- Joins the two frame beams of a fruit crusher and carries one side of its removable hopper.
- The beams are steel tube, 25 mm deep, with inner faces 155 mm apart; the member is welded between them, level with their tops.
- Datum: the member's top inner edge, at mid-length. Outward is away from the hopper.
- The hopper's foot, 92 mm long, rests on the top face from the inner edge to 7 mm outward.
- Two turn catches pivot on 5 mm rivet shoulders, 18 mm outward, at -3 and +36 mm along the length. Each shoulder leaves 3 mm for the metal and 0.7 mm for a 10 mm wave washer underneath.
- Each catch has a stop tab that must meet a straight outer edge 25 mm from the datum, at least 3 mm deep.
- Load: 350 N down on the foot's seat; 100 N up at each catch.
- Wet, outdoors. 2,000 a year.

The member needs a flat top 25 mm wide and some depth against bending. Rolled steel angle, 25 x 25 x 4 mm in S235, gives both from stock. One leg lies flat as the seat. The other hangs down at the inner edge, as deep as the beams, which gives a long weld at each end.

With 350 N in the middle of 155 mm, the moment is 13.6 N m. The angle has about 600 mm³, so the stress is near 23 MPa.

It is sawn to 155 mm. The pivot holes are 5.2 mm for the 5 mm shoulders. Rolled thickness varies too much for a washer with 0.7 mm of room, so each hole is spot-faced from below, 12 mm across, to leave 3 mm. The outer edge of the flat leg is the catches' stop as it comes. The piece is MIG welded to the beams, then powder coated with them. The coat is up to 0.1 mm thick on each face, which would close the holes to 5.0 mm and leave the washer only 0.5 mm. So the holes and spot-faces are plugged against the powder, and the top face is masked 21 mm across around each hole, where a 20 mm washer lies under the catch. The bare steel gets food-grade grease before the catches are riveted on.

The part in OpenSCAD (millimetres):

```openscad
// Right cross member, drawn upside down: from the brief's datum, X runs along the length, Y outward and Z down.

$fn = 96;

TUBE = 25;
BAR_Y = 90;
CROSS_L = 2 * BAR_Y - TUBE;
CROSS_X = 80;
ANGLE_WALL = 4;
ROLLER_L = 110;
GEAR_W = 25;
HUB_L = 8;
ROTOR_L = ROLLER_L + HUB_L + GEAR_W;
HOPPER_Y = (ROTOR_L - ROLLER_L) / 2;
CATCH_X = 98;
CATCH_PITCH = 39;
PIVOT_HOLE = 5.2;
SEAT_D = 12;
SEAT_T = 3;
CATCH_YS = [HOPPER_Y - CATCH_PITCH / 2, HOPPER_Y + CATCH_PITCH / 2];
side = 1;
eps = 0.01;

module angle() {
    rotate([90, 0, 90])
        linear_extrude(CROSS_L, center = true)
            polygon([
                [0, 0],
                [TUBE, 0],
                [TUBE, ANGLE_WALL],
                [ANGLE_WALL, ANGLE_WALL],
                [ANGLE_WALL, TUBE],
                [0, TUBE],
            ]);
}

module pivot_hole() {
    translate([0, 0, -eps])
        cylinder(h = ANGLE_WALL + 2 * eps, d = PIVOT_HOLE);
    translate([0, 0, SEAT_T])
        cylinder(h = ANGLE_WALL - SEAT_T + eps, d = SEAT_D);
}

difference() {
    angle();
    for (y = CATCH_YS)
        translate([side * y, CATCH_X - CROSS_X, 0])
            pivot_hole();
}
```
